A right-angle drive's housing holds the gears and oil: 2 L feet up, 1 L standing. In mm from output axis (x), centre plane (y) and mounting plane (z):

Output bearings 85 x 19: z 140, inner faces y ±46; seals outside.
Worm bearings 52 x 19.25: z 62, outer faces x -80/77; gear 88 x 16 at x 98.
Wheel: z 140, 136 across, hub 60 long.
Motor: z 118, face x 132, spigot 100, four M8 on 130, one on top.
Cover: z 221, eight M6 at x -90/-34/22/78, y ±44.
Machine bolts M12: x -60/70, y ±65; upright face x -102, same y, z 40/170.
Oil ports M10 x 1, (x, z): (-81, 104) and (102, 20) on the shaft side, (102, 50) opposite.

Sprocket from y -85. Loads: 8 kN at y -120, 370 Nm, 5.8 kN worm thrust either way. IP54; 5,000 a year.

The 8 kN pull puts 8 x 175.5 / 111 = 12.6 kN on the near output bearing, so I want no joint through the bearing bores. The housing is one iron casting, and each pair of bores is cut in line.

The wheel passes a top opening of 147 x 66 mm, and the gear passes the 96 mm motor opening and is then lowered on to the worm axis.

Sand casting round a core gives this closed shape. The main side walls are 9 mm thick. The worm's 52 mm bore ends at a shoulder with a 44 mm hole, which takes the thrust toward the motor. A circlip in a groove at the other end takes it the other way.

The bottom feet are about 20 mm thick and the front feet about 15 mm. The sole stands back between the feet, so only the pads need milling. The output bosses end at y ±82, 3 mm short of the sprocket.

The model, in build123d:

```python
"""Housing."""

from functools import cache
from math import cos, radians, sin, tan
from build123d import *

DRAFT, STOCK, BLEND = 1.5, 2, 3  # sand castings: degrees from the parting, metal left for machining, inside corners
LEAD_IN, LEAD_ANGLE = 0.6, 30  # at the mouth of a bore that takes a seal, cap or spigot
UP = (Align.CENTER, Align.CENTER, Align.MIN)
CUT = Mode.SUBTRACT
OUT_Z, WORM_Z, MOTOR_Z = 140, 62, 118
CLIPS = {12: (11.5, 1, 1.8), 15: (14.3, 1, 2.2), 17: (16.2, 1, 2.3), 20: (19, 1.2, 2.6),  # DIN 471: groove, thickness, widest section
         47: (49.5, 1.75, 4.4), 52: (55, 2, 4.7), 85: (88.5, 3, 7.2)}  # DIN 472
CLIP_PLAY = 0.1
OUT_BEARING, WORM_BEARING = (45, 85, 19), (25, 52, 19.25)  # 6209, 32205
PITCH = {3: 0.5, 4: 0.7, 5: 0.8, 6: 1, 8: 1.25, 10: 1, 12: 1.75, 16: 1.5}  # thread pitches by size; M10 x 1 is for the oil ports
SHIM = 1
PLUG_D = 10
PLUG_SEAT = 16
TOP, FRONT, BOX_END, FLANGE_X = 221, -102, 83, 132
WALL_Y, WAIST_Y, WAIST_Z, LEDGE_Z, BOSS_Y, BOSS_R = 55, 42, 78, 157, 82, 50
FOOT_Y, FOOT_T, FOOT_END, FOOT_RELIEF, FRONT_T = 80, 20, 90, (-39, 45, 4), 15
FOOT_HOLE, FOOT_PITCH, FOOT_HOLE_X, FRONT_HOLE_Z = 13.5, 130, -60, 40  # for M12 bolts
FOOT_HOLES = [(FOOT_HOLE_X + a, s * FOOT_PITCH / 2) for a in (0, FOOT_PITCH) for s in (-1, 1)]
FRONT_HOLES = [(s * FOOT_PITCH / 2, FRONT_HOLE_Z + a) for a in (0, FOOT_PITCH) for s in (-1, 1)]
POCKET = (-50, 140, 186, 40)  # spanner room at the upper front feet: end, bottom, top, floor
WAVE_Z, WAVE_PITCH, WAVE_R, WAVE_DEEP, WAVE_X = 97, 26, 18, 3, 58
NECK_R, FLANGE_R, FLANGE_T, CONE_X = 66, 80, 12, 102
PRY_ANGLE, PRY_R, PRY_SLOT = 111, 86, (36, 20, 3)  # notches in the flange's rim, to lever the motor off
EYE_X, EYE_Z, EYE_D, EYE_T, EYE_TOP = 105, 200, 23, 12, 218
CHAMBER = (81, 125, 4, 58)  # round the helical gear: from, to, bottom, half width
ROOM_X, ROOM_Y, SUMP_Y, SUMP_Z = (-91, 76), 46, 33, 13
MOUTH_X, GEAR_ROOM, BRIDGE_X, BRIDGE_R, WORM_CORE = (-78, 69), (87, 112), (-58, 55), 33, 44
SPIGOT = 100
STUD_CIRCLE = 130
STUD_DEPTH = 10
LEVEL_PLUG, BREATHER = (-81, 104), (102, 20)  # the level of 1 L on its feet; the breather sits where the unit needs it when it runs feet up
FAR_PLUG = (102, 50)  # the level of 2 L feet up, on the far side
OUT_SEAT = ROOM_Y + OUT_BEARING[2]
WORM_SEATS = (-80, 77)  # outer faces of the worm's bearings
COVER_X = -6
COVER_SCREWS = [((k - 1.5) * 56, s * 44) for k in range(4) for s in (-1, 1)]
SPIGOT_L = 4


def outline(points):
    """A face through (u, v) corners; a third number rounds that corner."""
    with BuildSketch() as face:
        Polygon(*[p[:2] for p in points], align=None)
        for u, v, radius in (p for p in points if len(p) > 2):
            fillet(face.vertices().sort_by_distance((u, v, 0))[0], radius)
    found = face.sketch.face()
    return found if found.normal_at().Z > 0 else -found


def turned(*points):
    """A solid of revolution about Z through (radius, z) corners."""
    with BuildPart() as part:
        with BuildSketch(Plane.XZ):
            add(outline(points))
        revolve(axis=Axis.Z)
    return part.part


def ring(bore, outside, length, z=0):
    return turned((bore / 2, z), (outside / 2, z), (outside / 2, z + length), (bore / 2, z + length))


def drawn(points, half_width, edge=0):
    """An (x, z) outline drawn both ways from the parting y = 0 with draft, its side edges rounded."""
    with BuildPart() as part:
        with BuildSketch(Plane.XZ):
            add(outline(points))
        extrude(amount=half_width, taper=DRAFT)
        if edge:
            fillet(part.faces().sort_by(Axis.Y)[0].edges(), edge)
        mirror(about=Plane.XZ)
    return part.part


def lengthwise(half, length=300):
    """A (y, z) section, given by its half, that runs both ways along x."""
    with BuildPart() as part:
        with BuildSketch(Plane.YZ):
            add(outline(half + [(-p[0], *p[1:]) for p in reversed(half)]))
        extrude(amount=length, both=True)
    return part.part


def tap_depths(grip, d):
    """Thread and hole for a screw that enters by grip."""
    return grip + 1.5 * PITCH[d], grip + 3.5 * PITCH[d]


def tapped(d, grip):
    """A blind tapped hole down from z = 0, ending in the drill's point."""
    (thread, hole), core = tap_depths(grip, d), (d - PITCH[d]) / 2
    return turned((0, 0), (d / 2, 0), (d / 2, -thread), (core, -thread), (core, -hole), (0, -hole - core * tan(radians(20))))


def clip_groove(d, z, way):
    """The circlip groove whose flank next to the held part is at z; way is the side that the clip lies on."""
    groove, width = CLIPS[d][0], CLIPS[d][1] + CLIP_PLAY
    return ring(*sorted((groove, d + (2 if groove < d else -2))), width, min(z, z + way * width))


def lead_in(d, z, way):
    """The chamfer at a bore's mouth at z; way points into the bore."""
    deep = z + way * LEAD_IN / tan(radians(LEAD_ANGLE))
    return turned((0, z), (d / 2 + LEAD_IN, z), (d / 2, deep), (0, deep))


def around(radius, count, start=0):
    return [(radius * cos(a := radians(start + 360 * k / count)), radius * sin(a)) for k in range(count)]


MOTOR = Location((0, 0, MOTOR_Z), (0, 90, 0))  # z along the motor, x downward
WORM = Location((0, 0, WORM_Z), (0, 90, 0))
OUTPUT = Location((0, 0, OUT_Z), (90, 0, 0))


@cache
def housing_casting():
    """The outside of the housing as it leaves the sand, parted at y = 0."""
    over, (relief_from, relief_to, relief_h) = STOCK + 1.5, FOOT_RELIEF
    front, wall, far = FRONT - over, FRONT + 3, 2 * TOP
    with BuildPart() as pocket:
        with BuildSketch(Plane.XZ.offset(POCKET[3])):
            add(outline([(FRONT - 20, POCKET[1]), (POCKET[0], POCKET[1], 8), (POCKET[0], POCKET[2], 14), (FRONT - 20, POCKET[2])]))
        extrude(amount=WALL_Y - POCKET[3] + 2, taper=-8)
        fillet(pocket.faces().sort_by(Axis.Y)[-1].edges(), 4)
    with BuildPart() as wave:
        with Locations(Location((WAVE_X, WAVE_DEEP - WALL_Y - WAVE_R, 0), (0, 90, 0))):
            add(turned((0, -WAVE_R), (WAVE_R, -WAVE_R, WAVE_R - 2), (WAVE_R, FLANGE_X), (0, FLANGE_X)))
    with BuildPart() as front_feet:
        add(drawn([(-far, -far), (FRONT + FRONT_T + 2, -far), (FRONT + FRONT_T + 2, far), (-far, far)], FOOT_Y + 1))
        add(lengthwise([(FOOT_Y, -10), (FOOT_Y, 62, 10), (WALL_Y - 5, 94), (WALL_Y - 5, 128), (FOOT_Y, 154, 6), (FOOT_Y, 188, 6), (WALL_Y - 5, TOP - 2)]), mode=Mode.INTERSECT)
    with BuildPart() as eye:
        with BuildSketch(Plane.XZ):
            add(outline([(BOX_END - 8, LEDGE_Z), (FLANGE_X - 3, LEDGE_Z), (FLANGE_X - 3, EYE_TOP, 22), (BOX_END - 8, EYE_TOP)]))
            with Locations((EYE_X, EYE_Z)):
                Circle(EYE_D / 2, mode=CUT)
        extrude(amount=EYE_T / 2, taper=2 * DRAFT)
        fillet(eye.faces().sort_by(Axis.Y)[0].edges(), 2)
        mirror(about=Plane.XZ)
    with BuildPart() as part:
        # Box, neck, waist and bottom feet
        add(drawn([(-far, -10), (FOOT_END + 2, -10), (FOOT_END + 2, WAIST_Z - 6), (CONE_X + 13, WAIST_Z - 6), (CONE_X + 13, LEDGE_Z),
                   (BOX_END + 1.5, LEDGE_Z, 10), (BOX_END + 1.5, far), (-far, far)], FOOT_Y + 1))
        add(MOTOR * turned((0, BOX_END - 5), (NECK_R + 5, BOX_END - 5), (NECK_R + 5, BOX_END), (NECK_R, BOX_END + 5, 6), (NECK_R, CONE_X + 12), (0, CONE_X + 12)))
        add(lengthwise([(FOOT_Y, -10), (FOOT_Y, FOOT_T, 3), (WAIST_Y, FOOT_T + 1, 6), (WAIST_Y, WAIST_Z - 8, 6), (WALL_Y, WAIST_Z, 5), (WALL_Y, TOP + 10)]), mode=Mode.INTERSECT)
        for hollow in (pocket.part, *[Pos(0, 0, WAVE_Z + k * WAVE_PITCH) * wave.part for k in range(3)]):
            add([hollow, hollow.mirror(Plane.XZ)], mode=CUT)
        add(front_feet.part)
        add(eye.part)
        # Bearing bosses, gear chamber and motor flange
        boss = OUTPUT * turned((0, SUMP_Y), (BOSS_R + 11, SUMP_Y), (BOSS_R + 10.5, WALL_Y - 0.4), (BOSS_R + 5, WALL_Y + 0.8, 6), (BOSS_R - 0.5, BOSS_Y + STOCK), (0, BOSS_Y + STOCK))
        add([boss, boss.mirror(Plane.XZ)])
        x0, x1, z0, half = CHAMBER
        add(drawn([(x0 - 1, z0 - 1, 8), (x1 + 1, z0 - 1, 8), (x1 + 1, WAIST_Z + 3, 8), (x0 - 1, WAIST_Z + 3, 8)], half, 5))
        add(MOTOR * turned((0, CONE_X - 4), (WALL_Y - 4, CONE_X - 4), (FLANGE_R, FLANGE_X - FLANGE_T, 5), (FLANGE_R, FLANGE_X + 10), (0, FLANGE_X + 10)))
        # Draft and stock on sole, front, top and flange, with the reliefs between the feet
        add(drawn([(front, -over), (relief_from - 4, -over), (relief_from + 2, relief_h - 2), (relief_to - 2, relief_h - 2), (relief_to + 4, -over),
                   (FLANGE_X + over, -over), (FLANGE_X + over, TOP + over), (wall + 2, TOP + over), (front, 192), (front, 148), (wall, 142), (wall, 102), (front, 96)],
                  BOSS_Y + 5), mode=Mode.INTERSECT)
        # Blends on one half: front feet, gear chamber, spanner pocket, eye and neck
        split(bisect_by=Plane.XZ)
        back, crest = FRONT + FRONT_T, MOTOR_Z + NECK_R
        for x, y, z in ((back, FOOT_PITCH / 2, FOOT_T), (x0, WAIST_Y, WAIST_Z / 2), (x1, WAIST_Y, WORM_Z - 12), (back, POCKET[3], LEDGE_Z), (-BOSS_R - 8, POCKET[3], LEDGE_Z),
                        (CONE_X, EYE_T / 2, crest), (EYE_X + 4, SUMP_Y, crest - 9)):
            fillet(part.edges().sort_by_distance((x, -y, z))[0], BLEND)
        mirror(about=Plane.XZ)
    return part.part


@cache
def housing_room():
    """What the core leaves free inside, out past each opening."""
    (x0, x1), (g0, g1), (m0, m1), (b0, b1) = ROOM_X, GEAR_ROOM, MOUTH_X, BRIDGE_X
    low, high, roof, reach = WORM_Z - BRIDGE_R, WORM_Z + BRIDGE_R, TOP - 20, 25
    with BuildPart() as part:
        add(drawn([(x0, SUMP_Z, 5), (g0 + 8, SUMP_Z), (g0 + 8, low), (b1, low, 6), (b1, high, 6), (g1, high), (g1, MOTOR_Z + 48, 5), (x1, MOTOR_Z + 48, 5), (x1, roof, 5),
                   (m1, roof + 7, 5), (m1, TOP + reach), (m0, TOP + reach), (m0, roof + 7, 5), (x0, roof - 7, 5), (x0, high, 5), (b0, high, 6), (b0, low, 6), (x0, low, 5)], SUMP_Y, 3))
        add(drawn([(x0 + 1, high + 1, 5), (b0 + 2, high + 1, 5), (b0 + 2, WAIST_Z + 7, 5), (b1 - 2, WAIST_Z + 7, 5), (b1 - 2, high + 1, 5), (g0, high + 1, 5), (g0, SUMP_Z - 3, 5),
                   (g1 + 0.5, SUMP_Z - 3, 5), (g1 + 0.5, LEDGE_Z - 5, 5), (x1 - 1, LEDGE_Z - 5, 5), (x1 - 1, roof - 1, 5), (POCKET[0] + 6, roof - 1, 5), (POCKET[0] + 6, POCKET[1] - 8, 5),
                   (x0 + 1, POCKET[1] - 8, 5)], ROOM_Y, 3))
        add(MOTOR * ring(0, SPIGOT - 2 * STOCK, FLANGE_X + reach - g1 + 3, g1 - 3))
        add(WORM * ring(0, WORM_CORE, g0 + 5 - FRONT + reach, FRONT - reach))
        add(OUTPUT * ring(0, OUT_BEARING[1] - 2 * STOCK, 2 * BOSS_Y + 2 * STOCK, -BOSS_Y - STOCK))
    return part.part


with BuildPart() as part:
    add(housing_casting())
    add(housing_room(), mode=CUT)
    with Locations(((FRONT + FLANGE_X) / 2, 0, 0)):
        Box(FLANGE_X - FRONT, 2 * BOSS_Y, TOP, align=UP, mode=Mode.INTERSECT)
    # Output bores in line, for 6209 bearings and DIN 472 circlips
    add(OUTPUT * ring(0, OUT_BEARING[1], 2 * BOSS_Y, -BOSS_Y), mode=CUT)
    add([OUTPUT * clip_groove(OUT_BEARING[1], s * (OUT_SEAT + SHIM), s) for s in (-1, 1)], mode=CUT)
    # Worm bores in line, for 32205 bearings
    add(WORM * ring(0, WORM_BEARING[1], WORM_SEATS[1] - FRONT, FRONT), mode=CUT)
    add(WORM * clip_groove(WORM_BEARING[1], WORM_SEATS[0] - SHIM, -1), mode=CUT)
    # Motor spigot and studs
    add(MOTOR * ring(0, SPIGOT, 2 * SPIGOT_L, FLANGE_X - 2 * SPIGOT_L), mode=CUT)
    add([MOTOR * Pos(x, y, FLANGE_X) * tapped(8, STUD_DEPTH) for x, y in around(STUD_CIRCLE / 2, 4)], mode=CUT)
    with BuildSketch(Plane(MOTOR).offset(FLANGE_X)):
        with Locations(*[Rot(0, 0, s * PRY_ANGLE) * Pos(PRY_R, 0) for s in (-1, 1)]):
            SlotOverall(*PRY_SLOT[:2], rotation=90)
    extrude(amount=-PRY_SLOT[2], mode=CUT)
    add([*[OUTPUT * lead_in(OUT_BEARING[1], s * BOSS_Y, -s) for s in (-1, 1)], WORM * lead_in(WORM_BEARING[1], FRONT, 1), MOTOR * lead_in(SPIGOT, FLANGE_X, -1)], mode=CUT)
    add([Pos(COVER_X + x, y, TOP) * tapped(6, 10.5) for x, y in COVER_SCREWS], mode=CUT)
    add([Pos(x, y) * ring(0, FOOT_HOLE, FOOT_T + 2) for x, y in FOOT_HOLES], mode=CUT)
    add([Location((FRONT, y, z), (0, 90, 0)) * ring(0, FOOT_HOLE, FRONT_T + 2) for y, z in FRONT_HOLES], mode=CUT)
    # Oil ports M10 x 1 with their seats
    for (x, z), face, side in ((LEVEL_PLUG, WALL_Y, -1), (BREATHER, CHAMBER[3], -1), (FAR_PLUG, CHAMBER[3], 1)):
        add(Location((x, side * (face - 1), z), (-90 * side, 0, 0)) * turned((0, 5), (PLUG_SEAT / 2, 5), (PLUG_SEAT / 2, 0), (PLUG_D / 2, 0), (PLUG_D / 2, -14), (0, -14)), mode=CUT)

result = part.part
```
